The front axle of a 1.7 t field robot rocks 5° each way on a fixed, galvanised 80 mm pin, and one of these bearings sits in each end of the axle's pivot tube. The tube is 100 mm outside and bored 88 mm for 57 mm from its end face; 5.5 mm beyond that face stands a fixed shoulder of about 90 to 98 mm diameter, which takes the axle's thrust. When a wheel hits an obstacle each bearing sees 41 kN across and up to 11 kN along the pin; it is greased from the tube's middle, works in mud, and two are needed a year.

The motion is slow and small and the load comes in shocks, so a greased plain bearing in phosphor bronze suits better than rollers. A flange on the same piece takes the thrust.

The sleeve reaches 55 mm into the tube. With the flange it bears on about 59 mm of pin, so 41 kN gives 9 MPa. The flange is 98 mm across and 5 mm thick, leaves 0.5 mm to the shoulder, and sees about 10 MPa at 11 kN where that is only 90 mm across.

The bore is 80.3 mm, because zinc on the pin is uneven. The outside is 87.85 mm, 0.15 mm under its seat. That gap is for adhesive: both bushes set in line on the pin, even if welding has drawn the tube. A short taper at the inner end leads the bush in. It is turned from cored bar, which saves boring out most of the bronze.

CAD program (build123d, mm):

```python
"""Pivot bush."""

from build123d import *

WAY = {"x": Vector(1, 0, 0), "y": Vector(0, 1, 0), "z": Vector(0, 0, 1)}


def outline(points):
    """A closed outline; a third number rounds that corner."""
    with BuildSketch() as sketch:
        Polygon(*[p[:2] for p in points], align=None)
        for p in points:
            if len(p) == 3:
                fillet(sketch.vertices().sort_by_distance((*p[:2], 0))[0], p[2])
    return sketch.sketch


def turned(profile, axis="z", mode=Mode.ADD):
    """Revolves a profile of (radius, height) about an axis through the origin."""
    plane = Plane(origin=(0, 0, 0), x_dir=WAY["y" if axis == "x" else "x"], z_dir=WAY["y" if axis == "x" else "x"].cross(WAY[axis]))
    revolve(plane * outline(profile), Axis((0, 0, 0), WAY[axis]), mode=mode)


PIVOT_D = 80
BUSH_D = 88
BUSH_LENGTH = 55
BUSH_FLANGE = 5
BUSH_BORE = PIVOT_D + 0.3
THRUST_D = 98
BUSH_BOND = 0.15  # the bushes are bonded into the welded tube, and set in line on the pin
BUSH_PROFILE = [(PIVOT_D / 2 + 1, BUSH_FLANGE), (BUSH_BORE / 2, BUSH_FLANGE - 1), (BUSH_BORE / 2, -BUSH_LENGTH), (BUSH_D / 2 - 0.5, -BUSH_LENGTH), ((BUSH_D - BUSH_BOND) / 2, 1.5 - BUSH_LENGTH),
                ((BUSH_D - BUSH_BOND) / 2, 0), (THRUST_D / 2, 0), (THRUST_D / 2, BUSH_FLANGE)]

with BuildPart() as part:
    turned(BUSH_PROFILE)

result = part.part
```
